For the brush roller's gearbox in a robot vacuum, design the gear on the motor's shaft.

The datum is the motor's front face. The shaft is 2.3 mm in diameter, knurled, and ends at 9 mm. The gearbox's back plate fills the first 2 mm, and its cover begins at 12.5 mm.

The mating gear is acetal with 48 teeth, module 0.5, 20° and profile shift −0.3. Its teeth lie between 3.5 and 7 mm, and its axis is 15 mm away.

The motor runs at up to 9,500 rpm. When hair jams the roller, the shaft gives about 35 mN m until the current is cut. The gear is pushed on by hand press and must land at the right depth without a gauge. One per robot, 100,000 a year.

At 15 mm and module 0.5 the pair has 60 teeth, so this gear has 12. A profile shift of +0.3 matches the mate and thickens the roots. It also leaves 1.4 mm of plastic between tooth root and shaft.

Nylon runs quietly against acetal, and moulding with a wire-cut tooth insert makes the gear in one shot. In a jam the teeth carry 0.035 / 0.003 = 12 N, or about 22 MPa over the 3.5 mm in mesh.

The teeth run from 3 to 8 mm, so they overlap the mate on both sides and clear the back plate by 1 mm. A 4.6 mm cap closes the far end. The bore ends at 9 mm, so the shaft's tip meets the cap and sets the depth by itself.

The bore is 2.26 mm, a press fit over the knurl, with a chamfered mouth. The cap also takes the mould's gate, away from the teeth.

The part in FreeCAD (millimetres):

```python
"""Roller pinion."""

import math
import FreeCAD as App
import Part
from FreeCAD import Vector

LEAD_IN = 0.4
PINION = (0.5, 12, 0.3)  # module, teeth, profile shift
ROLLER_MOTOR = (27.7, 37.8, 2.3, 9, 10, 2, 8, 2.5)


def polar(r, angle, z=0):
    return Vector(r * math.cos(math.radians(angle)), r * math.sin(math.radians(angle)), z)


def tan(angle):
    return math.tan(math.radians(angle))


def disc(d, start, end):
    return Part.makeCylinder(d / 2, end - start, Vector(0, 0, start))


def lead_in(d, mouth):
    """The cone that chamfers the mouth of a bore that runs up from there."""
    r, depth = d / 2 + LEAD_IN, LEAD_IN + 0.1
    return Part.makeCone(r, r - depth, depth, Vector(0, 0, mouth))


def teeth(module, count, shift, z):
    """An involute spur gear, 20 degrees, with a tooth on +x and the backlash of a moulded gear."""
    pitch = module * count / 2
    base, tip, root = pitch * math.cos(math.radians(20)), pitch + module * (1 + shift), pitch - module * (1.25 - shift)
    involute = lambda angle: math.tan(angle) - angle
    half = lambda r: math.degrees((math.pi / 2 + 2 * shift * tan(20) - 0.12) / count + involute(math.radians(20)) - involute(math.acos(min(base / r, 1))))
    radii, edges = (root, pitch + module * shift, tip), []
    for k in range(count):
        up, down = ([polar(r, 360 * k / count + s * half(r), z) for r in radii] for s in (-1, 1))
        edges += [Part.Arc(*up).toShape(), Part.LineSegment(up[2], down[2]).toShape(), Part.Arc(*down[::-1]).toShape(),
                  Part.LineSegment(down[0], polar(root, 360 * (k + 1) / count - half(root), z)).toShape()]
    return Part.Face(Part.Wire(edges))


PINION_W = (3, 8, 10.2)  # its teeth, and the cap that stops it on the end of the shaft
motor = ROLLER_MOTOR

start, face, cap = PINION_W
gear = teeth(*PINION, start).extrude(Vector(0, 0, face - start))
gear = gear.fuse(disc(4.6, face, cap)).removeSplitter()
gear = gear.cut(disc(motor[2] - 0.04, start, motor[3]))  # pressed over the knurl of the motor's shaft
gear = gear.cut(lead_in(motor[2] - 0.04, start))

result = gear
Part.show(result)
```
